Top half of a folding toy quadcopter's body, 300,000 a year. Datum: button axis on the centreline, Y forward, Z up from the ground; mm.

- Lower shell: seam at z 38.55 ahead of y 1.5, at z 15.55 behind y −27, sloping between. Its locating holes are 2 wide at (±12, 52).
- Hinges: (±21.4, 17.6) and (±22.1, −42.2). Arm sleeves have a 5.08 bore, are 5.5 long and end 0.05 below the seam. They must stand on this part before the body is closed.
- 1.4 mm screws, 6 long, from below: on the hinges, where the lower shell's 5.0 posts come up to 3.3 below the seam, and at (±23.5, 39). Their heads bear 1.2 below the posts' tops and, at (±23.5, 39), 2.4 below the seam.
- Circuit board: 0.8 thick, top z 37.8, 1.4 mm screws, 4 long, from below at (±10.8, −3) and (±10.8, −20).
- Button: 8.2 across, flange seat z 46.4.
- Light guide: 22.5 long, 3.6 wide, centred at y −22.3, flange seat z 43.8.
- Battery: enters at y −58.2, 28.2 wide, top z 28.65; its end cap is 30.4 wide and reaches z 34.7.
- 3 mm lamp: axis x 0, z 36.6, at the nose.

The seats all face down, so one ABS moulding with a plain core can carry them. It parts along the stepped seam, and the core also forms the battery's doorway. Walls are 1.05 mm and the sides have 1.5° of draft.

Each hinge boss is 5.9 mm across at the seam, which gives the sleeve a shoulder. A 5.0 mm spigot with a chamfered tip continues 3.3 mm below it, enough for the arm to stand on while the body is open. The screw pilot runs up its middle.

Two 1.8 mm dowels enter the lower shell's holes. Four 3 mm bosses take the board. The button's hole is 8.6 mm wide, 0.2 mm clear all round.

Three ribs on each side guide the battery with 0.4 mm of play at their tips, which their draft narrows to 0.3 mm at the battery's top. A ramped rib in the roof leads its top down and ends 0.15 mm above it.

The model, in build123d:

```python
"""Upper shell."""

import math
from collections import namedtuple
from functools import cache
from build123d import *

def pair(x, *rest):
    return [(x, *rest), (-x, *rest)]


WALL = 1.0
UPPER_WALL = 1.05
DRAFT = 1.0
RIB_DRAFT = 0.6
RIB = 1.1
LEAD_IN = 0.3
SHORT_SCREW, LONG_SCREW, NOSE_FLANGE, POST_FLANGE = 4, 6, 2.4, 1.2
PILOT_D = 1.1
BOSS_D = 3.3
EASY_RAMP = 30  # degrees, of the arms' detents; it does not shape this part
Arm = namedtuple("Arm", "hinge level heading folded hand length offset elbow open_ramp folded_ramp advance relief")
FRONT = Arm(hinge=(21.4, 17.6), level=29, heading=26.6, folded=-90, hand=1, length=76, offset=5.4, elbow=(7.5, 0.5), open_ramp=EASY_RAMP, folded_ramp=40, advance=0, relief=0)
REAR = Arm(hinge=(22.1, -42.2), level=6, heading=-29.6, folded=90, hand=-1, length=78, offset=6.1, elbow=(4.2, -0.5), open_ramp=58, folded_ramp=EASY_RAMP, advance=2.5, relief=0.2)
ROOT_TOP = 9.5
POST_D = 5.0
FOLD_END_PLAY = 0.05
FRONT_SEAM, REAR_SEAM = (arm.level + ROOT_TOP + FOLD_END_PLAY for arm in (FRONT, REAR))
WAIST_Y, NOSE_Y, TAIL_Y = (1.5, -27), 59, -58.2
HEAD = [(20.2, WAIST_Y[0], 1.5), (28.4, 9.3, 2), (25.3, 48.5, 10), (17, 57.3, 14), (9, NOSE_Y, 20)]
BACK = [(16.3, TAIL_Y + 0.6, 1.6), (17.2, -45, 30), (17.2, WAIST_Y[1], 30)]
LOBE = [(13, -61), (26.7, -50.9, 3), (28.5, -36.4, 2), (13, -22.9)]
EAR_TOP = 19.2
ROOF = [(-62, 38.6, 10, 0.6), (-46, 43.6, 13.3, 0.55), (-26, 46.6, 14.6, 0.42), (-2, 48.2, 15, 0.32), (22, 48.3, 15, 0.3), (43, 46.4, 15, 0.28), (62, 41.6, 13.5, 0.24)]
CROWN_DROP, ROOF_CREASE, ROOF_EDGE = 0.8, 3, 1.1
NOSE_SCREW = (23.5, 39)
DOWEL = (12, 52)
DOWEL_D = 1.8
SPIGOT = 3.3
SHELL_JOINTS = [*pair(*FRONT.hinge, FRONT_SEAM - SPIGOT), *pair(*REAR.hinge, REAR_SEAM - SPIGOT), *pair(*NOSE_SCREW, FRONT_SEAM)]
SHELL_SCREWS = [(x, y, z - (NOSE_FLANGE if y == NOSE_SCREW[1] else POST_FLANGE)) for x, y, z in SHELL_JOINTS]
BUTTON_Y = 0
BUTTON_D = 8.2
BUTTON_SEAT = 46.4
SLIT_Y = -22.3
SLIT_SIZE = (22.5, 3.6)
SLIT_SEAT = 43.8
LAMP_Y = 50.5
LAMP_Z = 36.6
ROOF_RIB_Y = (-56.8, -46, -36)
GUIDE_PLAY, GUIDES_Y = 0.4, (-48.4, -44.9, -29)  # a rear motor's leads are pressed and glued into the groove between the first two guides
GATE_PLAY = 0.1
PACK_HALF = 14.1
PACK_Z = 17
PACK_SEAM = 27.5
LID_T = 1.15
CAP_HALF = 15.2
CAP_HEIGHT = 34.7
BOARD_T = 0.8
FLIGHT_Z = 37
FLIGHT_HOLES = [(x, y) for x in (-10.8, 10.8) for y in (-20, -3)]
CUT = Mode.SUBTRACT
FAR = 100


def slope(degrees):
    return math.tan(math.radians(degrees))


def both_sides(half):
    """A whole outline from its right half."""
    return [*half, *((-x, *rest) for x, *rest in reversed(half))]


def oblong(x0, x1, y0, y1, radius=0):
    return [(x0, y0, radius), (x1, y0, radius), (x1, y1, radius), (x0, y1, radius)]


def outline(corners, inset=0.0):
    """A closed wire through corners (x, y) or (x, y, radius), moved in by inset."""
    if sum(a[0] * b[1] - b[0] * a[1] for a, b in zip(corners, [*corners[1:], corners[0]])) < 0:
        corners = corners[::-1]
    points, turns = [Vector(*c[:2]) for c in corners], []
    for k, corner in enumerate(corners):
        come, go = (points[k] - points[k - 1]).normalized(), (points[(k + 1) % len(points)] - points[k]).normalized()
        angle = math.atan2(come.cross(go).Z, come.dot(go))
        inward = Vector(0, 0, 1).cross(come + go).normalized()
        tip = points[k] + inward * (inset / math.cos(angle / 2))
        if len(corner) > 2 and corner[2]:
            radius = max(corner[2] - inset * math.copysign(1, angle), 0.15)
            run, sag = radius * math.tan(abs(angle) / 2), radius * (1 / math.cos(angle / 2) - 1)
            turns.append([tip - come * run, tip + inward * math.copysign(sag, angle), tip + go * run])
        else:
            turns.append([tip])
    edges = []
    for turn, following in zip(turns, [*turns[1:], turns[0]]):
        if len(turn) > 1:
            edges.append(Edge.make_three_point_arc(*turn))
        edges.append(Edge.make_line(turn[-1], following[0]))
    return Wire(edges)


class Drafted(BasePartObject):
    """An outline at z0 that draws in toward z1; edge rounds its far rim."""

    def __init__(self, corners, z0, z1, draft=DRAFT, inset=0.0, edge=0.0, mode=Mode.ADD):
        far = Pos(Z=z1) * outline(corners, inset + slope(draft) * abs(z1 - z0))
        solid = Solid.make_loft([Pos(Z=z0) * outline(corners, inset), far], ruled=True)
        if edge:
            solid = solid.fillet(edge, solid.faces().sort_by(Axis.Z)[-1 if z1 > z0 else 0].edges())
        super().__init__(part=solid, mode=mode)


class Rib(Drafted):
    """An outline at its tip that thickens toward its root."""

    def __init__(self, corners, tip, root, mode=Mode.ADD):
        super().__init__(corners, tip, root, -RIB_DRAFT, mode=mode)


class Turned(BasePartObject):
    """A round feature through (radius, height) points."""

    def __init__(self, profile, mode=Mode.ADD):
        points = [(0, profile[0][1]), *profile, (0, profile[-1][1])]
        face = Face(Wire.make_polygon([(r, 0, z) for r, z in points]))
        super().__init__(part=Solid.revolve(face, 360, Axis.Z), mode=mode)


class Boss(Turned):
    """A round post of diameter d at its tip, thicker toward its root; nose chamfers the tip."""

    def __init__(self, d, tip, root, nose=0.0, draft=RIB_DRAFT, mode=Mode.ADD):
        start = [(d / 2 - nose, tip), (d / 2, tip + math.copysign(nose, root - tip))] if nose else [(d / 2, tip)]
        super().__init__([*start, (d / 2 + slope(draft) * abs(root - tip), root)], mode)


class Bore(Turned):
    """A cored hole from its mouth to its floor, with a lead-in."""

    def __init__(self, d, mouth, floor, lead=LEAD_IN, draft=0.0, mode=CUT):
        way, wide = math.copysign(1, floor - mouth), d / 2 + slope(draft) * abs(floor - mouth)
        start = [(wide + lead, mouth), (wide, mouth + way * lead)] if lead else [(wide, mouth)]
        super().__init__([*start, (d / 2, floor)], mode)


class Across(BasePartObject):
    """A side profile (Y, Z) that runs from x0 to x1."""

    def __init__(self, corners, x0=-FAR, x1=FAR, inset=0.0, mode=Mode.ADD):
        super().__init__(part=Solid.extrude(Plane.YZ.offset(x0) * Face(outline(corners, inset)), (x1 - x0, 0, 0)), mode=mode)


class Along(BasePartObject):
    """A cross profile (X, Z) that runs from y0 to y1."""

    def __init__(self, corners, y0=-FAR, y1=FAR, inset=0.0, mode=Mode.ADD):
        super().__init__(part=Solid.extrude(Plane.XZ.offset(-y0) * Face(outline(corners, inset)), (0, y1 - y0, 0)), mode=mode)


@cache
def below_seam():
    with BuildPart() as below:
        Across([(-FAR, -FAR), (FAR, -FAR), (FAR, FRONT_SEAM), (WAIST_Y[0], FRONT_SEAM), (WAIST_Y[1], REAR_SEAM), (-FAR, REAR_SEAM)])
    return below.part


@cache
def roof(inset=0.0):
    sections = []
    for y, top, crease, fall in ROOF:
        top, wide = top - inset * 1.08, 33
        edge = top - CROWN_DROP
        rim = [(crease, y, edge), (wide, y, edge - fall * (wide - crease)), (wide, y, 5)]
        sections.append(Wire([Edge.make_three_point_arc((-crease, y, edge), (0, y, top), rim[0]), *Wire.make_polygon(both_sides(rim), close=False).edges()]))
    return Solid.make_loft(sections)


def roof_edges(part, shared):
    """The rim of the roof (1) or its creases (2)."""
    top = [face.edges() for face in part.faces() if face.normal_at().Z > 0.5]
    return [edge for edge in part.edges() if sum(edge in edges for edges in top) == shared]


@cache
def upper_skin(inset=0.0):
    low, draft = 12, 1.5
    with BuildPart() as ears:
        for lobe in (LOBE, [(-x, *rest) for x, *rest in LOBE]):
            Drafted(lobe, low, EAR_TOP - inset, 2, inset - slope(2) * (REAR_SEAM - low), edge=0 if inset else 0.9)
        split(bisect_by=Plane.XZ.offset(-TAIL_Y - 0.5 - inset), keep=Keep.BOTTOM)
    with BuildPart() as skin:
        Drafted(both_sides(BACK + HEAD), low, 52, draft, inset - slope(draft) * (FRONT_SEAM - low))
        add(roof(inset), mode=Mode.INTERSECT)
        if not inset:
            fillet(roof_edges(skin.part, 2), ROOF_CREASE)
            fillet(roof_edges(skin.part, 1), ROOF_EDGE)
        add(ears.part)
    return skin.part


@cache
def battery_door():
    with BuildPart() as door:
        Along(both_sides([(CAP_HALF + 0.5, 10), (CAP_HALF + 0.2, CAP_HEIGHT - 1.2), (CAP_HALF - 1.2, CAP_HEIGHT + 0.2)]), -FAR, TAIL_Y + 3)
    return door.part


@cache
def light_slit(play):
    length, width = SLIT_SIZE
    with BuildPart() as slit:
        Drafted(oblong(-width / 2, width / 2, SLIT_Y - length / 2, SLIT_Y + length / 2, width / 2 - 0.1), SLIT_SEAT, 50, inset=-play)
    return slit.part


top, (start, level, end), lid = 50, ROOF_RIB_Y, PACK_SEAM + LID_T + 1.5 * GATE_PLAY
with BuildPart() as roof_rib:  # its ramp runs from the door's lintel down to the battery's lid
    Rib(oblong(-RIB / 2, RIB / 2, TAIL_Y + 1, end), lid, top)
    Across([(TAIL_Y, 0), (level, 0), (level, lid), (start, CAP_HEIGHT + 0.3), (TAIL_Y, CAP_HEIGHT + 0.3)], mode=CUT)
with BuildPart() as cradle:  # of the nose lamp
    Rib(oblong(-2.7, 2.7, LAMP_Y + 1.15, LAMP_Y + 1.15 + RIB), LAMP_Z - 0.8, top)
    with BuildSketch(Plane.XZ.offset(-LAMP_Y)):
        with Locations((0, LAMP_Z - 1.5)):
            SlotCenterToCenter(3, 3.06, rotation=90)
    extrude(amount=-3, mode=CUT)
with BuildPart() as inside:
    for arm, seam, root in ((FRONT, FRONT_SEAM, top), (REAR, REAR_SEAM, EAR_TOP)):
        with Locations(*pair(*arm.hinge)):
            Boss(POST_D + 0.9, seam, root)
            Boss(POST_D, seam - SPIGOT, seam, LEAD_IN, 0)
    with Locations(*pair(*NOSE_SCREW)):
        Boss(BOSS_D + 0.4, FRONT_SEAM, top)
    with Locations(*pair(*DOWEL)):
        Boss(DOWEL_D, FRONT_SEAM - 1.8, top, LEAD_IN)
    with Locations(*FLIGHT_HOLES):
        Boss(BOSS_D - 0.3, FLIGHT_Z + BOARD_T, top)
    add(roof_rib.part)
    for side in (1, -1):  # side guides of the battery bay
        face = PACK_HALF + GUIDE_PLAY
        for y in GUIDES_Y:
            Rib([(side * 18, y), (side * (face + LEAD_IN), y), (side * face, y + RIB / 2), (side * face, y + RIB), (side * 18, y + RIB)], PACK_Z + 2, top)
    add(cradle.part)
    with Locations((0, BUTTON_Y)):
        Boss(BUTTON_D + 2.6, BUTTON_SEAT, top)
    Rib(oblong(-SLIT_SIZE[1] / 2 - 1.2, SLIT_SIZE[1] / 2 + 1.2, SLIT_Y - SLIT_SIZE[0] / 2 - 1.2, SLIT_Y + SLIT_SIZE[0] / 2 + 1.2, 2.9), SLIT_SEAT, top)
    add(upper_skin(WALL / 2), mode=Mode.INTERSECT)
with BuildPart() as shell:
    add(upper_skin())
    add([upper_skin(UPPER_WALL), below_seam(), battery_door()], mode=CUT)
    add(inside.part)
    with Locations((0, BUTTON_Y)):
        Bore(BUTTON_D + 0.4, BUTTON_SEAT, top, 0)
    add(light_slit(0.1), mode=CUT)
    for (x, y, z), (*_, seat) in zip(SHELL_JOINTS, SHELL_SCREWS):
        with Locations((x, y)):
            Bore(PILOT_D - 0.1, z, seat + LONG_SCREW + (2.4 if y == FRONT.hinge[1] else 0.6), draft=RIB_DRAFT)
    with Locations(*FLIGHT_HOLES):
        Bore(PILOT_D - 0.1, FLIGHT_Z + BOARD_T, FLIGHT_Z + BOARD_T + SHORT_SCREW + 0.5, draft=RIB_DRAFT)

result = shell.part
```
